In a sliding bumper, each guide rod ends in a round socket welded through a second wall behind the face. Someone stepping on the hood bends the rod with an estimated 105 N m, and the socket must pass this into the bumper without tearing at the thin sheet. Design the piece that ties the socket to the flange above it. From the face's outside and the bumper's lower edge: the face is 3 mm thick, the second wall begins at 44 mm, the socket's top is at 48 mm, and the flange's underside rises at 9° from 130 mm at the face. The bend between face and flange has an inner radius of 3 mm. 100 pieces a year.

The moment acts as a couple between the two walls, 44 mm apart: 105 / 0.044 = 2.4 kN, up at one and down at the other. A single upright plate over the socket's middle carries this into the flange. It touches socket, face, second wall and flange, and can be welded along all four.

It is laser-cut from the same 3 mm S235 as the walls, so the welds join equal thicknesses. Its edge along the socket is 41 mm long. The couple pushes at one end of this edge and pulls at the other, so it bends the plate in its own plane: the section modulus is 3 × 41² / 6 = 840 mm³, and 105 N m gives 125 MPa if the plate bears it all. That is a little over half of the steel's yield strength of 235 MPa. The top edge follows the flange's 9°. The corner at the bend is cut off, 6 mm each way, so that the plate seats on both faces and not on the radius. It needs no fold and no hole, and is painted with the bumper.

The model, in build123d:

```python
"""Socket rib. It stands on a socket, between the face and the socket's plate."""

import math
from build123d import *

NOSE_LOW = 60
NOSE_HIGH = 195
HOOD_SLOPE = 9
BUMPER_T = 3
HOOD_T = 2
ROD_Z = 88
SOCKET_D = 40
BULKHEAD_Y = 44


def under_hood(y):
    return NOSE_HIGH - NOSE_LOW + y * math.tan(math.radians(HOOD_SLOPE)) - HOOD_T / math.cos(math.radians(HOOD_SLOPE))


SOCKET_Z = ROD_Z - NOSE_LOW


def under_flange(y):
    return under_hood(y) - BUMPER_T / math.cos(math.radians(HOOD_SLOPE))


t, snipe, low = BUMPER_T, 2 * BUMPER_T, SOCKET_Z + SOCKET_D / 2
with BuildPart() as rib:
    with BuildSketch(Plane.YZ):
        Polygon((t, low), (BULKHEAD_Y, low), (BULKHEAD_Y, under_flange(BULKHEAD_Y)), (t + snipe, under_flange(t + snipe)), (t, under_flange(t) - snipe), align=None)
    extrude(amount=t / 2, both=True)

result = rib.part
```
